A crane's three claw fingers hang by links from a collar on a round housing. Two identical rings, one above the collar and one below, must fix its height, and that is the part we need: two for each of two claws, 1,200 a year.

The housing is 29 mm across below a shoulder of 30 mm. Measuring down from that shoulder, the collar occupies 8.1 to 16.1 mm; it has a 29.3 mm bore. The upper ring fits between shoulder and collar. Below the collar 23.9 mm of housing is free. The links' inner edges come within 19.5 mm of the axis beside the lower ring.

The fingers pull along the axis with up to 14.5 N and jerk each time the claw shuts. A mechanic must be able to take the rings off. Players see them close up, so they should match a bright chromed claw.

With 14.5 N and a jerk at every play, the rings must grip the housing and still come off for service. A radial M2.5 set screw does both, and it decides the wall: at 35 mm outside and 29.1 mm bore the wall is 2.95 mm, so a 3 mm screw ends flush and the links pass with 2 mm to spare.

The 0.1 mm of play lets the ring slide up the housing by hand, and the 30 mm shoulder stops the upper one. It is 8 mm high, which fills the space above the collar with 0.1 mm left. The screw sits at mid-height, so the ring can go on either way up.

I turn it from bar in free-cutting steel 11SMnPb30, which taps cleanly, then tumble and chrome it.

The model, in build123d:

```python
"""Claw ring."""

from build123d import *

CAN_WAIST = 29
RING_D = 35
RING_H = 8
RING_SCREW = 2.5
X = Vector(1, 0, 0)
Z = Vector(0, 0, 1)
CUT = Mode.SUBTRACT


def drill(points, axis, d, depth=10, mode=CUT):
    """Round holes (or bosses), each centred on its point."""
    with Locations(*[Plane(p, z_dir=axis).location for p in points]):
        Cylinder(d / 2, depth, mode=mode)


def barrel(d, z0, z1, at=(0, 0), mode=Mode.ADD):
    drill([(*at, (z0 + z1) / 2)], Z, d, abs(z1 - z0), mode)


RING_BORE = CAN_WAIST + 0.1

with BuildPart() as part:
    barrel(RING_D, 0, RING_H)
    barrel(RING_BORE, 0, RING_H, mode=CUT)
    drill([(RING_D / 2, 0, RING_H / 2)], X, RING_SCREW)

result = part.part
```
